In a landing gear actuator a turning screw moves a cross-piece, which swings the leg and locks it at both ends. Design the cross-piece, 1,000 a year. Distances are from its middle, to each side.

- Screw: M3 × 0.5 steel, greased, square across the piece through its middle.
- 0 to 2 mm: an open gap in the leg's arm, with a clear radius of 4.2 mm, but only 3.75 mm at each end of travel, where a fixed 5 mm spacer crosses between the frames.
- 2 to 7.75 mm: the arm's fork, with a slot 5 mm wide.
- 8 to 11 mm: the fixed frames, each with a slot 5 mm wide in anodised aluminium, edges broken by 0.25 mm. Nothing may stand out past 11 mm.
- It moves 21.4 mm along the screw each way, with little play.
- At the end of travel the screw presses it on the slots' ends with 390 N, or 650 N in a full stall.
- A landing puts 411 N on each end.

It is nut and bearing pin in one, so it needs a metal that runs on a steel screw and stands the bending: hard-drawn phosphor bronze, turned from rod.

The ends are 4.95 mm for the 5 mm slots. The length of 21.9 mm fills both frames without standing out.

A plain 4.95 mm rod would fail at the middle. With a 3 mm hole through it, 195 N at 9.5 mm gives over 800 MPa. So the middle grows to 7.2 mm, where the same load gives 195 × 9.5 / 14 mm³ = 130 MPa, about the same as in the ends. It clears the spacers by 0.15 mm. It is 3.8 mm wide, to run in the 4 mm gap, and gives about 6.5 mm of full thread, or 13 turns. Fillets of 0.2 mm ease the corners. Begun at the side faces, they would reach 2.1 mm and foul the fork: at its sharp edge at 2 mm they would stand 0.027 mm above the ends, where the play is 0.025 mm a side. So each side face has a recess round the end, 5.6 mm across and 0.2 mm deep, with the fillet at its floor. The fillets run from 1.7 to 1.9 mm and clear the fork even when the middle lies against it. The recess leaves 0.2 mm of bronze beside the thread, and the ends take 195 × (9.5 − 1.7) / 11.9 mm³ = 128 MPa where they begin.

The thread is cut through a cross-drilled hole in a jig. The outside is nickelled with the thread plugged, so the screw still runs on bronze.

CAD program (CadQuery, mm):

```python
"""Slider."""

import cadquery as cq

SLOT_WIDTH = 5
SLIDER_D, SLIDER_LENGTH = SLOT_WIDTH - 0.05, 21.9
NUT_D, NUT_W = 7.2, 3.8  # the middle runs in the gap of the leg's arm; at the end of travel it takes 130 MPa in bending, little more than the ends
NUT_FILLET, NUT_SINK = 0.2, 3.2
RECESS_D, RECESS_DEPTH = 5.6, NUT_FILLET  # in the middle's side faces, so the fillets stay clear of the fork's sharp edges
SMALL_EDGE = 0.2
SPINDLE_D = 3

slider = (
    cq.Workplane("XY")
    .cylinder(NUT_W, NUT_D / 2)
    .faces(">Z").workplane().hole(RECESS_D, RECESS_DEPTH)
    .faces("<Z").workplane().hole(RECESS_D, RECESS_DEPTH)
)
rod = cq.Workplane("XY").cylinder(SLIDER_LENGTH, SLIDER_D / 2).edges("%CIRCLE").chamfer(SMALL_EDGE)
slider = (
    slider.union(rod)
    .edges("%CIRCLE")
    .filter(lambda edge: abs(edge.radius() - SLIDER_D / 2) < 0.01 and abs(edge.Center().z) < NUT_W)
    .fillet(NUT_FILLET)
)
for plane, x in (("YZ", NUT_D / 2), ("ZY", -NUT_D / 2)):
    slider = slider.copyWorkplane(cq.Workplane(plane, origin=(x, 0, 0))).cskHole(SPINDLE_D, NUT_SINK, 90, NUT_D)

result = slider
```
